Dust and grit get into the USB-C socket at a drone's tail, so it needs a stopper that the owner can pull out by hand and push back many times.

Interface, from the centre of the socket's mouth:
- Shell 8.94 × 3.26 mm outside, 0.3 mm thick, with rounded ends.
- Contact tongue 6.7 × 0.7 mm in the middle, starting 1.2 mm inside. It must not be loaded.
- Usable depth 6 mm.
- Another part hangs 4.2 mm above the centre; behind the socket it is open.

It must stay in during flight and in vibration. 0 to 40 °C. Quantity: 10,000 a year.

Silicone suits a stopper that seals by squeeze and is pulled out often. It is pressed in a mould parted at the flange.

The plug part measures 8.59 × 2.91 mm against 8.34 × 2.66 inside the shell, so it is squeezed by 0.25 mm overall and holds by friction. It goes 3 mm deep. That takes it past the start of the tongue, so it is a ring with a 7.3 × 1.3 mm opening, leaving 0.3 mm all round the tongue before it is squeezed. The squeeze pushes each side in by at least 0.125 mm and thickens the wall a little, which leaves over 0.1 mm. An opening of 6.9 × 1.1 mm would leave only 0.1 mm at the tongue's ends before the squeeze, and the ring would then press on the tongue by 0.025 mm or more at each. Samples must still show that the tongue isn't loaded.

Outside, a 10.6 × 4.6 mm flange covers the shell's edge and stops the plug. Its upper edge is 2.3 mm above centre, clear of the part at 4.2.

The pull tab is 6 mm wide, 1.2 thick and 4.5 long. It ends in a 1.9 mm bead so that fingertips don't slip off.

CAD program (FreeCAD, mm):

```python
"""USB cover. From the socket's mouth: a flange with a tab outside, and a ring that goes in round the socket's tongue."""

import math

import FreeCAD as App
import Part
from FreeCAD import Vector

USB_W = 8.94
USB_H = 3.26
USB_SHELL = 0.3
COVER_W, COVER_H, COVER_T, COVER_DEPTH, COVER_SQUEEZE = 10.6, 4.6, 1.4, 3, 0.25
TAB_W, TAB_T, TAB_L, TAB_BEAD = 6, 1.2, 4.5, 1.9  # to pull the cover out by


def slot(width, height, z, thickness):
    """A solid with round ends, from z up."""
    r = height / 2
    x = width / 2 - r
    wire = Part.Wire([
        Part.LineSegment(Vector(-x, -r, z), Vector(x, -r, z)).toShape(),
        Part.Arc(Vector(x, -r, z), Vector(x + r, 0, z), Vector(x, r, z)).toShape(),
        Part.LineSegment(Vector(x, r, z), Vector(-x, r, z)).toShape(),
        Part.Arc(Vector(-x, r, z), Vector(-x - r, 0, z), Vector(-x, -r, z)).toShape(),
    ])
    return Part.Face(wire).extrude(Vector(0, 0, thickness))


w, h = USB_W - 2 * USB_SHELL, USB_H - 2 * USB_SHELL

flange = slot(COVER_W, COVER_H, 0, COVER_T)
flange = flange.makeFillet(0.5, [e for e in flange.Edges if e.CenterOfMass.z > COVER_T - 0.001])

# the tab's profile, with the bead at its end
x, y = -TAB_W / 2, TAB_T / 2
bead_z = COVER_T + TAB_L - TAB_BEAD / 2
neck_z = bead_z - math.sqrt((TAB_BEAD / 2) ** 2 - y ** 2)
profile = Part.Wire([
    Part.LineSegment(Vector(x, -y, COVER_T), Vector(x, y, COVER_T)).toShape(),
    Part.LineSegment(Vector(x, y, COVER_T), Vector(x, y, neck_z)).toShape(),
    Part.Arc(Vector(x, y, neck_z), Vector(x, 0, COVER_T + TAB_L), Vector(x, -y, neck_z)).toShape(),
    Part.LineSegment(Vector(x, -y, neck_z), Vector(x, -y, COVER_T)).toShape(),
])
tab = Part.Face(profile).extrude(Vector(TAB_W, 0, 0))

ring = slot(w + COVER_SQUEEZE, h + COVER_SQUEEZE, -COVER_DEPTH, COVER_DEPTH)
# clear of the tongue, even when the ring is squeezed
tongue = Part.makeBox(7.3, 1.3, COVER_DEPTH, Vector(-7.3 / 2, -1.3 / 2, -COVER_DEPTH))
tongue = tongue.makeFillet(0.4, [e for e in tongue.Edges if abs(e.Length - COVER_DEPTH) < 0.001])
ring = ring.cut(tongue)

result = flange.multiFuse([tab, ring]).removeSplitter()
Part.show(result)
```
